Three openings in a robot's curved plastic band are closed by 3 mm panes, which need a seat behind them so that they end flush with the outside; one design should serve all three, 900 a year. The band is 3.1 mm thick with an inside radius of about 246.4 mm there, and its openings are 24 mm high and 50 or 52 mm wide; the panes are 0.3 mm smaller all round, and the 50 mm one has fully round ends. Behind that one a camera looks out through an area 37 mm wide and 9 mm high, its front 242 mm from the band's axis, and the panes must stay put when wiped or pushed with a finger.

The seat has to overlap both the band and the pane, so it is a flat frame curved to the band's inside. I laser-cut it from 1.5 mm ABS sheet and bend it hot. ABS bonds well to a plastic band, and glue leaves no screw heads on the outside.

The outline is 60 x 32 mm, 4 mm beyond the larger opening on every side, which gives the bond to the band its width. The cut-out is a slot of 45 x 19 mm. It leaves the camera's 37 x 9 mm free and still reaches about 2.2 mm under the round-ended pane all the way round. A finger therefore presses the pane onto its seat and not through the opening.

The outside is bent to 246.4 mm radius to lie against the band. A 3 mm pane in a 3.1 mm wall then ends flush with a thin layer of glue under it. At 1.5 mm thick the frame stays about 2 mm clear of the camera's front across those 37 mm.

The model, in CadQuery:

```python
"""Window ledge. Bonded behind each opening of the band as the pane's seat.
The origin is the crown of its outside; it curves toward +z, where the band's axis lies, and its height runs along y."""

from math import radians, tan
import cadquery as cq

body_r = 250
top_z = 311
band_wall = 3.1
band_draft = 1
window_w = 50
window_h = 24
window_z = 283
side_panel_w = 52
ledge_t, ledge_lap, ledge_depth = 1.5, 4, band_wall + 0.05


def band_r(z):
    return body_r - (top_z - z) * tan(radians(band_draft))


def ledge_shape():
    return (
        cq.Workplane("XY")
        .box(side_panel_w + 2 * ledge_lap, window_h + 2 * ledge_lap, 20)
        .edges("|Z")
        .fillet(4)
        .faces(">Z")
        .workplane(origin=(0, 0, 0))
        .slot2D(window_w - 5, window_h - 5)
        .cutThruAll()
    )


shape = ledge_shape()
r = band_r(window_z) - ledge_depth
t = ledge_t

sheet = (
    cq.Workplane("XZ", origin=(0, 0, r))
    .circle(r)
    .circle(r - t)
    .extrude(window_h, both=True)
    .intersect(shape)
)

result = sheet
```
